White, glossy top of a toy quadcopter, with its power button; 200,000 a year.

Millimetres: ground z 0, x and y from the middle of the rotors, nose at −y.

- Body: joint z 20.7 ahead of y −5.5, half width 15.8, nose y −38.4. Behind that, the frame's crowned roof, z 24.1 to 26, inside the tail trim: half width 9.9 at y 13, end y 33.1.
- Front hinge lugs at (±19.2, −25.7) reach in beside it.
- Frame: 1.4 mm screws from below at (±7, −25.8), face z 23.9, and (0, 19), face z 24.7.
- Flight board: top z 25; screws (±7.9, −2.5); free support spots (±8.8, −21.2), (±6.9, 11.9).
- Switch at (0, 5.4): top z 26.6, travel 0.2, force 1.6 N. It must never be held down.
- Barometer foam, 4 thick, on the board at (6, 2.6), to be squeezed.
- A 0.8 mm aerial lead runs round the tail.
- Folded propeller blades pass over at z 29.6 (x ±11) to 30.1 (x ±2).

The visible face decides the process: white ABS, injection moulded in a polished cavity, with every screw entering from below. The wall is about 1 mm and the crown peaks at z 29.7 and falls toward the sides, to stay under the folded blades.

The button is part of the same moulding. A 0.4 mm slit leaves a 7.2 mm pad on a 4.1 mm wide tongue, joined at the rear. Its pin stands over the switch, near the pad's free end, so the tongue bends little. A gap of 0.15 mm keeps a tall switch from being held down, so the pin moves 0.35 mm in all.

Three bosses take the frame's screws and two take the board's. Four plain pins support the board's corners. The roof over the barometer leaves about 3.5 mm, which squeezes the foam by half a millimetre. Three more pins keep the aerial lead round the tail. The sides are cut to clear the front lugs by 0.1 mm.

The model, in build123d:

```python
"""Canopy."""

import functools
import math
from build123d import *

WALL = 1
DRAFT = 1
GAP = 0.1  # between covers
PIVOT_X = 19.2
SEAM = 20.7
BODY = [(0, -38.4, 70), (10.3, -37.6, 1), (15.3, -31, 1.5), (15.8, -9, 1), (13.3, -5.6, 1.5), (13.3, 6.8, 12), (16, 14.5, 10), (13.6, 36.7, 3), (0, 37.7, 70)]
LUGS = {
    -1: [(13.6, 19, 0), (15.9, 19, 0), (23.3, 23, 1.2), (23.3, 27.6, 1.2), (19.7, 30.9, 1.2), (13.6, 30.9, 0)],
    1: [(13, 16.6, 0), (15.9, 16.6, 0), (23.4, 21.9, 1.2), (23.4, 27.7, 1.2), (20.4, 29.9, 1.2), (13, 29.9, 0)],
}
LUG_EDGE, LUG_CHAMFER, LUG_TOP, LUG_SLOPE = 23.6, 0.9, 24.6, 5  # the top is measured at the pivot
SMALL_PILOT = 1.1
BOSS_D = 2.9
DECK = 24.1
WAIST_Y = -5.5
FRAME_CROWN = (26, 14, 135, 58)
CANOPY_CROWN = (29.7, -2.5, 200, 140)
CANOPY = [
    (*BODY[0], 25.1, 0, -36.3, 0.4),
    (*BODY[1], 25, 9.6, -35.8, 0.4),
    (*BODY[2], 25.3, 13.2, -30.9, 0.4),
    (*BODY[3], 26, 13.4, -10, 0.4),
    (*BODY[4], 25.9, 10.6, -5.3, 0.1),
    (12.6, 0.5, 10, 25.8, 9.6, 0.5, 0),
    (9.7, 13.5, 30, 26.7, 7.9, 13.5, 0),
    (8.3, 28, 2.2, 26.1, 6.5, 26.7, 0),
    (0, 28.8, 40, 26.5, 0, 27.4, 0),
]
BUTTON_Y, BUTTON_D, TONGUE_WIDTH, TONGUE_ROOT = 7.7, 7.2, 4.1, 14.3
BUTTON_SLIT = 0.4  # as narrow as a blade of the mould can be
SWITCH_Y = 5.4  # near the pad's free end, so that the tongue bends little
BUTTON_PIN_D = 1.3
BUTTON_GAP = 0.15
CANOPY_SCREWS = [(7, -25.8, 22.9), (-7, -25.8, 22.9), (0, 19, 23.7)]  # x, y, seat
AERIAL_PINS, AERIAL_PIN_FOOT = [(-4, 16.5), (-3.4, 23), (3.4, 23)], 25.9  # they keep the receiver's aerial round the canopy's tail
PCB = 0.8
FLIGHT_Z = 24.2
FLIGHT_SCREWS = [(7.9, -2.5), (-7.9, -2.5)]
FLIGHT_RESTS = [(8.8, -21.2), (-8.8, -21.2), (6.9, 11.9), (-6.9, 11.9)]
SWITCH_HEIGHT = 1.6


def both(half):
    """A whole outline, anticlockwise, from its left half."""
    left = [p for p in half if p[0] or p[2]]
    return left + [(-p[0], *p[1:]) for p in reversed(left) if p[0]]


def at_corner(points, sx, sy):
    """An outline of the rear left corner, carried over to another corner."""
    return [(sx * x, sy * y, *rest) for x, y, *rest in points][:: sx * sy]


def inset(points, by):
    """An anticlockwise outline, moved inward."""
    moved = []
    for a, b, c in zip(points[-1:] + points, points, points[1:] + points[:1]):
        u, v = (Vector(q[0] - p[0], q[1] - p[1]).normalized() for p, q in ((a, b), (b, c)))
        shift = Vector(-u.Y - v.Y, u.X + v.X) * (by / (1 + u.dot(v)))
        moved.append((b[0] + shift.X, b[1] + shift.Y, b[2] and max(b[2] - math.copysign(1, u.cross(v).Z) * by, 0.3)))
    return moved


def ring(points, heights):
    """A closed wire through an outline's corners, each at its height and rounded by its radius."""
    corners, turns = [Vector(p[0], p[1], z) for p, z in zip(points, heights)], []
    for a, b, c, p in zip(corners[-1:] + corners, corners, corners[1:] + corners[:1], points):
        u, v = (a - b).normalized(), (c - b).normalized()
        half = math.radians(u.get_angle(v)) / 2
        back = min(p[2] / math.tan(half), 0.48 * (a - b).length, 0.48 * (c - b).length)
        turns.append((b + u * back, b + (u + v).normalized() * back * (1 - math.sin(half)) / math.cos(half), b + v * back))
    edges = []
    for p, turn, following in zip(points, turns, turns[1:] + turns[:1]):
        edges += [Edge.make_three_point_arc(*turn)] if p[2] else []
        edges.append(Edge.make_line(turn[2], following[0]))
    return Wire(edges)


def plan(points, z, by=0):
    """The face inside an outline at height z."""
    return Face(ring(inset(points, by), [z] * len(points)))


def tiers(*faces):
    """A solid with straight flanks through level faces."""
    return Solid.make_loft([f.outer_wire() for f in faces], ruled=True)


def prism(points, z0, z1, by=0, draft=0):
    """An outline drawn from z0 to z1, narrowing by the draft."""
    if not draft:
        return Solid.extrude(plan(points, z0, by), (0, 0, z1 - z0))
    return tiers(plan(points, z0, by), plan(points, z1, by + abs(z1 - z0) * math.tan(math.radians(draft))))


def oblong(x0, x1, y0, y1, r=0):
    (x0, x1), (y0, y1) = sorted((x0, x1)), sorted((y0, y1))
    return [(x0, y0, r), (x1, y0, r), (x1, y1, r), (x0, y1, r)]


def block(x0, x1, y0, y1, z0, z1):
    return prism(oblong(x0, x1, y0, y1), z0, z1)


def pin(x, y, d, z0, z1, tip=None):
    """A round boss, pin or hole with its root at z0; without a tip's diameter it takes the draft."""
    tip = tip or d - 2 * abs(z1 - z0) * math.tan(math.radians(DRAFT))
    root = Plane((x, y, z0), z_dir=(0, 0, z1 - z0))
    return Solid.make_cylinder(d / 2, abs(z1 - z0), root) if tip == d else Solid.make_cone(d / 2, tip / 2, abs(z1 - z0), root)


def height(crown, x, y):
    top, middle, along, across = crown
    return top - (y - middle) ** 2 / (2 * along) - x**2 / (2 * across)


def under(crown, drop=0, reach=(21, 42)):
    """All that lies under a crowned top."""
    top, middle, along, across = crown
    wide, long = reach
    net = [[(i * wide, middle + j * long, top - drop - (2 * abs(j) - 1) * long**2 / (2 * along) - (2 * abs(i) - 1) * wide**2 / (2 * across)) for j in (-1, 0, 1)] for i in (-1, 0, 1)]
    return Solid.extrude(Face.make_bezier_surface(net), (0, 0, -40))


def upper_lug(sx, sy, bottom, grow=0):
    """A lug of the frame: chamfered all round, its top rising toward the body."""
    outline = at_corner(LUGS[sy], sx, sy)
    with BuildPart() as lug:
        loft([plan(outline, bottom, -grow), plan(outline, LUG_EDGE + grow, -grow), plan(outline, LUG_EDGE + grow + 2, 1.4 * LUG_CHAMFER - grow)], ruled=True)
        slope = math.radians(LUG_SLOPE)
        split(bisect_by=Plane((sx * PIVOT_X, 0, LUG_TOP + grow), z_dir=(sx * math.sin(slope), 0, math.cos(slope))), keep=Keep.BOTTOM)
    return lug.part


@functools.cache
def frame_top(drop=0):
    """All that lies under the frame's top: flat in front, crowned toward the tail."""
    return under(FRAME_CROWN, drop, (21, 25)).fuse(block(-20, 20, -42, 7.5, 0, DECK - drop))


@functools.cache
def canopy_form(wall=0):
    """The canopy's outside: skirt, shoulder, step and crowned top. With a wall, the room under it."""
    corners = both(CANOPY)
    hem = [c[:3] for c in corners]
    edge = [(math.copysign(c[4], c[0]), c[5], c[2] * 0.8) for c in corners]
    tops = [height(CANOPY_CROWN, x, y) for x, y, _ in edge]
    step = [tuple(a + 0.8 * (b - a) for a, b in zip(p, q)) for p, q in zip(hem, edge)]
    steps = [c[3] + 0.8 * (top - c[3]) - c[6] for c, top in zip(corners, tops)]
    above = [(p[0] + (q[0] - p[0]) * (top + 0.3 - z) / (top - z), p[1] + (q[1] - p[1]) * (top + 0.3 - z) / (top - z), q[2]) for p, q, z, top in zip(step, edge, steps, tops)]
    rings = [
        ring(inset(hem, wall), [SEAM - bool(wall)] * len(hem)),
        ring(inset(hem, wall + 0.2), [c[3] - 0.4 * wall for c in corners]),
        ring(inset(step, 0.7 * wall), [z - 0.65 * wall for z in steps]),
        ring(inset(above, 0.7 * wall), [z + 0.3 - 0.65 * wall for z in tops]),
        ring(inset(above, 0.7 * wall + 0.2), [32] * len(hem)),
    ]
    return Solid.make_loft(rings, ruled=True) & under(CANOPY_CROWN, wall)


def button_outline(grow):
    """Pad and tongue of the power button."""
    with BuildSketch(Plane.XY.offset(27.7)) as outline:
        with Locations((0, BUTTON_Y)):
            Circle(BUTTON_D / 2 + grow)
            Rectangle(TONGUE_WIDTH + 2 * grow, TONGUE_ROOT - BUTTON_Y, align=(Align.CENTER, Align.MIN))
    return outline.sketch


board_top = FLIGHT_Z + PCB
with BuildPart() as fittings:
    for x, y, seat in CANOPY_SCREWS:
        add(pin(x, y, BOSS_D + 0.2, 30, seat + WALL))
    for x, y in FLIGHT_SCREWS:
        add(pin(x, y, BOSS_D + 0.2, 30, board_top))
    for x, y in FLIGHT_RESTS:
        add(pin(x, y, 1.3, 30, board_top))
    for x, y in AERIAL_PINS:
        add(pin(x, y, 1.3, 30, AERIAL_PIN_FOOT + GAP))
    add(pin(0, SWITCH_Y, BUTTON_PIN_D + 0.1, 30, board_top + SWITCH_HEIGHT + BUTTON_GAP))
    add(canopy_form(WALL / 2), mode=Mode.INTERSECT)
with BuildPart() as canopy:
    add(canopy_form())
    add(canopy_form(WALL), mode=Mode.SUBTRACT)
    add(frame_top() & block(-20, 20, WAIST_Y - GAP, 40, 0, 30), mode=Mode.SUBTRACT)  # behind the shoulders the hem stands on the frame
    for sx in (1, -1):
        add(upper_lug(sx, -1, SEAM - 1, GAP), mode=Mode.SUBTRACT)
    extrude(button_outline(BUTTON_SLIT) - button_outline(0), amount=3, mode=Mode.SUBTRACT)
    add(fittings.part)
    for x, y, foot in [(x, y, seat + WALL) for x, y, seat in CANOPY_SCREWS] + [(x, y, board_top) for x, y in FLIGHT_SCREWS]:
        add(pin(x, y, SMALL_PILOT, foot, height(CANOPY_CROWN, x, y) - 0.6, SMALL_PILOT), mode=Mode.SUBTRACT)

result = canopy.part
```
